We need the fixed part of the horizontal tail for a foam research drone. Datum: the elevator's hinge line, on the centre plane.

- The boom is about 32 mm wide here. It has a slot 8 mm high, open at the rear, whose front end is 87.5 mm ahead of the hinge line. The tail slides in from behind and is glued.
- A fin 8 mm thick is glued upright on the centre of the top face.
- The elevator spans 340 mm, is 8 mm thick and moves 10 degrees each way. Four hinges lie on the underside at 50 and 135 mm either side of centre. Each leaf is 10 mm wide, 1 mm thick and reaches 10 mm from the pin.

Tail and elevator together need at least 0.045 m² and carry about 3.5 N. Mass this far aft must be low. Ten a year.

Mass at the end of the boom has to be balanced in the nose, so I use plain foam without a spar. Routing it from block suits ten a year.

The surface spans 482 mm and is 8 mm thick, to fill the boom's slot. At the centre the fixed part is 86 mm long and ends 1.1 mm ahead of the hinge line. Outboard of the elevator the tips run back to the full chord, 1.5 mm clear of its ends. With the elevator this makes about 0.053 m².

Half the load, 1.75 N, acts some 90 mm out from the boom. The section at the boom is 86 x 8 mm, but its rounded nose leaves a section modulus of only about 790 mm³. That makes about 0.2 MPa, low enough to try in foam but worth a load test.

Shallow seats, 1 mm deep, let the hinge leaves lie flush in the underside. The nose is rounded, and the flanks are parallel where slot and fin grip them.

The part in FreeCAD (millimetres):

```python
"""Tailplane: x forward, y along the span, z up from the middle of its thickness. The hinge line is at x = -571, z = -3.5."""

import math
import FreeCAD as App
import Part
from FreeCAD import Vector

TRAILING_EDGE = 1.8
TAIL_THICK = 8
HINGE_X = -571
HINGE_GAP = 2.2
TAILPLANE = [(0, -484, -618, 8), (100, -492, -618, 8), (170, -510, -618, 8), (210, -535, -616, 7), (232, -565, -612, 6), (241, -586, -606, 4)]
TAIL_FLAT = (0.25, 0.84)  # the parallel part of the chord
ELEVATOR_SPAN = 170
END_GAP = 1.5
ELEVATOR_HINGES = (-135, -50, 50, 135)
LEAF = (10, 10, 1)  # reach from the pin, width, thickness
THROUGH = 60


def eased(rows, count):
    """Rows at even steps, on curves that pass through the given ones and never overshoot them."""
    steps = [math.hypot(b[0] - a[0], max(abs(v - u) for u, v in zip(a[1:4], b[1:4]))) for a, b in zip(rows, rows[1:])]
    rates = [[(v - u) / h for u, v in zip(a, b)] for a, b, h in zip(rows, rows[1:], steps)]
    slopes = [rates[0], *([2 * p * q / (p + q) if p * q > 0 else 0 for p, q in zip(a, b)] for a, b in zip(rates, rates[1:])), rates[-1]]
    out = []
    for i in range(count):
        s, k = i * sum(steps) / (count - 1), 0
        while k < len(steps) - 1 and s > steps[k]:
            s, k = s - steps[k], k + 1
        t, h = s / steps[k], steps[k]
        out.append([(1 + 2 * t) * (1 - t) ** 2 * a + t * (1 - t) ** 2 * h * p + t * t * (3 - 2 * t) * b + t * t * (t - 1) * h * q
                    for a, b, p, q in zip(rows[k], rows[k + 1], slopes[k], slopes[k + 1])])
    return out


def tail_section(row):
    """A round nose, parallel flanks and a wedge."""
    span, nose, tail, thick = row
    chord = nose - tail
    at = lambda f, h: Vector(nose - f * chord, span, h)
    front = [at(f, h * thick / 2) for f, h in ((TAIL_FLAT[0], 1), (0.1, 0.88), (0.025, 0.52), (0, 0), (0.025, -0.52), (0.1, -0.88), (TAIL_FLAT[0], -1))]
    rear = [front[-1], at(TAIL_FLAT[1], -thick / 2), at(1, -TRAILING_EDGE / 2), at(1, TRAILING_EDGE / 2), at(TAIL_FLAT[1], thick / 2), front[0]]
    curve = Part.BSplineCurve()
    curve.interpolate(Points=front, InitialTangent=Vector(chord * 0.09, 0, 0), FinalTangent=Vector(-chord * 0.09, 0, 0),
                      Parameters=[0, 2, 3.4, 4.3, 5.2, 6.6, 8.6], Scale=False)
    return Part.Wire([curve.toShape(), *(Part.LineSegment(a, b).toShape() for a, b in zip(rear, rear[1:]))])


def span(x0, x1, y0, y1, z0, z1, radius):
    """A block with rounded upright edges."""
    block = Part.makeBox(x1 - x0, y1 - y0, z1 - z0, Vector(x0, y0, z0))
    upright = [e for e in block.Edges if abs(e.Vertexes[0].Z - e.Vertexes[1].Z) > 0.001]
    return block.makeFillet(radius, upright)


TAILPLANE_FRAMES = eased([(-row[0], *row[1:]) for row in TAILPLANE[:0:-1]] + TAILPLANE, 45)


def leaf_seats(places):
    x, y = LEAF[0] + 0.2, LEAF[1] / 2 + 0.2
    top = -TAIL_THICK / 2 + LEAF[2]
    return [span(HINGE_X - x, HINGE_X + x, place - y, place + y, top - 5, top, 2.2) for place in places]


frames = TAILPLANE_FRAMES
first = -ELEVATOR_SPAN
last = ELEVATOR_SPAN
hinges = ELEVATOR_HINGES

surface = Part.makeLoft([tail_section(row) for row in frames], True, False, False, 8)
surface = surface.cut(span(HINGE_X - 80, HINGE_X + HINGE_GAP / 2, first - END_GAP, last + END_GAP, -THROUGH, THROUGH, 2.2))
for seat in leaf_seats(hinges):
    surface = surface.cut(seat)

result = surface
Part.show(result)
```
